Inside each hollow arm of a ward robot, one part ties the thin shells to the shoulder shaft. From the shaft's axis, with the arm hanging: the shaft ends in a 36 mm flange with four M3 threads on a 26 circle, the first 80 degrees up from straight back, and a light's lead leaves its 6 mm bore and passes this part in a pressed-in rubber sleeve, 6 mm outside and 4 inside. The shells are clamped from both sides by 2.9 mm screws that pass through this part at 32 behind and 39 below, 26 ahead and 49 below, 24 behind and 105 below, 44 ahead and 105 below, and 40 ahead and 160 below. The arm carries nothing, but a patient may tug sideways with 50 N at the hand, 221 below the axis and 97 ahead of it. The same part should serve left and right: 100 a year.

All the holes lie in one plane, so a flat plate does the job, and a flat plate fits either arm. It is laser cut from 6061-T6 aluminium, and its holes are drilled in a jig.

The sideways tug bends it across its thin direction, worst at the lower flange screw, 13 mm under the axis. There the plate is about 40 mm wide, 36 without the hole. At 6 mm thick the stress is 50 x 208 / (36 x 36 / 6) = 48 MPa, far below the alloy's yield of some 270. At 3 mm it would be four times that, 192 MPa, and the hand would sway eight times as far. As the hand also lies 97 ahead of the axis, the tug twists the plate too: at 6 mm that is 50 x 97 / (0.3 x 36 x 36) = 12 MPa of shear, which with the bending makes some 53 MPa, still far below the yield.

The outline is a 38 mm disc on the flange, 8 mm of radius round each shell screw, and straight edges that join them. Nine 3.4 mm holes pass the M3 and 2.9 mm screws alike. The 6 mm hole in the middle holds the rubber sleeve, which keeps the lead off the metal.

The part in build123d (millimetres):

```python
"""Arm spine, with the arm hanging: x runs back, y up, and the shaft's axis stands at (-18, 935)."""

import math
from build123d import *

CLEAR = {3: 3.4, 4: 4.5, 5: 5.5, 6: 6.6}  # clearance holes; a tapped hole is drawn at its thread's diameter
SHOULDER_Y, SHOULDER_Z, SHOULDER_RANGE = -18, 935, (-20, 90)
SHOULDER_CLOCK = sum(SHOULDER_RANGE) / 2  # the flange's threads are turned by so many degrees while the arm hangs
ARM_FLANGE = (36, 6)
ARM_BOLT_R = 13
ARM_BORE = 6
SPINE_T = 6
SLEEVE_SCREWS = [(14, 896), (-44, 886)]
FOREARM_SCREWS = [(6, 830), (-62, 830), (-58, 775)]


def circle_of(radius, count=4, start=45):
    return [(radius * math.cos(a), radius * math.sin(a)) for a in (math.radians(start + 360 * k / count) for k in range(count))]


def shifted(points, by):
    return [(x + by[0], y + by[1]) for x, y in points]


def circles(points, d):
    with Locations(*points):
        Circle(d / 2, mode=Mode.SUBTRACT)


SPINE_BOLTS = shifted(circle_of(ARM_BOLT_R, start=45 + SHOULDER_CLOCK), (SHOULDER_Y, SHOULDER_Z))

with BuildPart() as spine:
    with BuildSketch():
        with Locations((SHOULDER_Y, SHOULDER_Z)):
            Circle(ARM_FLANGE[0] / 2 + 1)
        with Locations(*SLEEVE_SCREWS, *FOREARM_SCREWS):
            Circle(8)
        Polygon((SHOULDER_Y - 16, SHOULDER_Z), SLEEVE_SCREWS[1], *FOREARM_SCREWS[1:], FOREARM_SCREWS[0], SLEEVE_SCREWS[0],
                (SHOULDER_Y + 16, SHOULDER_Z), align=None)
        circles([(SHOULDER_Y, SHOULDER_Z)], ARM_BORE)  # the hand light's lead
        circles(SPINE_BOLTS + SLEEVE_SCREWS + FOREARM_SCREWS, CLEAR[3])
    extrude(amount=SPINE_T)

result = spine.part
```
